Each motor controller in our tractor needs a mount that also draws off its heat. The controller weighs 1.2 kg, has a foot of 156 x 108 mm, 5 mm thick, and is held by four M5 x 10 screws on a 144 x 80 pattern. The mount hangs on the inside of a 3 mm steel wall by four M8 bolts, 121 mm apart across and 139 mm apart in height, put in from outside through upright slots; nobody can hold a nut inside. Its centre lies 87 mm from the box's end plate. The controller handles 50 A, and 120 A for seconds, on a shaking machine. Yearly need: 480.

Heat and blind bolts decide this part. A flat plate of 5052 aluminium, 6 mm thick, spreads the controller's heat over 160 x 168 mm and passes it to the steel wall behind. Laser cutting suits the flat outline.

The bolts are tightened from outside only, so the plate has four 10.5 mm holes for self-clinching M8 nuts, at 121 x 139 mm. The controller's foot is 108 mm high, so the plate stands 30 mm past it above and below. That puts the nuts beside the controller, with their centres 14.5 mm from the plate's edge.

Four M5 threads at 144 x 80 mm take the controller. A 10 mm screw through its 5 mm foot reaches 5 mm into the plate, so 6 mm holds the whole thread and the tip never touches the wall. At 160 mm wide the plate leaves 7 mm to the end plate.

CAD program (CadQuery, mm):

```python
"""Controller plate."""

import cadquery as cq

PLATE_BOLT_X = (218.5, 339.5)
BOLT_Z = (513, 652)
CLINCH_HOLE = 10.5
PLATE_T = 6
CONTROLLER_SCREWS = [(x, y) for x in (-72, 72) for y in (-40, 40)]

result = (
    cq.Workplane("XY")
    .rect(160, 168)
    .extrude(PLATE_T)
    .edges("|Z")
    .fillet(6)
    .faces(">Z")
    .workplane(origin=(0, 0, PLATE_T))
    .rarray(PLATE_BOLT_X[1] - PLATE_BOLT_X[0], BOLT_Z[1] - BOLT_Z[0], 2, 2)
    .hole(CLINCH_HOLE)
    .faces(">Z")
    .workplane(origin=(0, 0, PLATE_T))
    .pushPoints(CONTROLLER_SCREWS)
    .hole(5)
)
```
